Cables rise from a drag chain beside a moving gantry and need a place to be tied at the top of its bridge. The part sits on the upper edge of a 10 mm thick brace, which has two M3 threads, 13 mm apart along the brace and 9 mm deep. Measured outward from the brace's centre, the chain's middle is at 30 mm, and a cable tray ends at 7 mm on the other side. Buyers fit their own clamps with two M4 screws 20 mm apart, in line outward, over the chain. Someone may tug at a cable with 50 N. 200 a year are needed, for indoor use in dust.

It is a short cantilever, so I check the root first. A 50 N tug at the outer clamp screw, 38 mm from the brace's face, bends a section 25 mm wide and 8 mm thick with 1.9 N m, or 7 MPa. Aluminium takes that many times over. The two M3 screws hold it down only 5 mm from the edge it tips on, so they see about 190 N each, still little.

The 8 mm also gives the buyer's M4 screws a full thread right through, with no nut underneath. These threads are 23 and 43 mm out, either side of the chain's middle.

The tab is a milled rectangle, 54 × 25 mm. It starts flush with the brace's inner face and so stays 2 mm off the tray. The M3 heads are countersunk, so a clamp or cable can lie flat across them.

The model, in FreeCAD:

```python
"""Chain tab."""

import FreeCAD as App
import Part
from FreeCAD import Vector

CLEARANCE = {3: 3.4, 4: 4.5, 5: 5.5, 6: 6.6}
SUNK_HEAD = {3: (6.72, 2), 5: (11.2, 3), 6: (13.44, 4)}  # ISO 10642: diameter, key


def both(v):
    return (-v, v)


GUSSET_T = 10
TAB_L = 54
TAB_W = 25
TAB_T = 8
TAB_SCREW = 3
TAB_SCREW_X = both(6.5)
TAB_REACH = 33
CHAIN_SCREW = 4
CHAIN_SCREW_PITCH = 20

tab = Part.makeBox(TAB_W, TAB_L, TAB_T, Vector(-TAB_W / 2, -GUSSET_T / 2, 0))

holes = []

# countersunk
clear_r = CLEARANCE[TAB_SCREW] / 2
head_r = SUNK_HEAD[TAB_SCREW][0] / 2
sink = head_r - clear_r
for x in TAB_SCREW_X:
    holes.append(Part.makeCylinder(clear_r, TAB_T, Vector(x, 0, 0)))
    holes.append(Part.makeCone(clear_r, head_r, sink, Vector(x, 0, TAB_T - sink)))

# tapped
for y in both(CHAIN_SCREW_PITCH / 2):
    holes.append(Part.makeCylinder(CHAIN_SCREW / 2, TAB_T, Vector(0, TAB_REACH + y, 0)))

for hole in holes:
    tab = tab.cut(hole)

result = tab.removeSplitter()
Part.show(result)
```
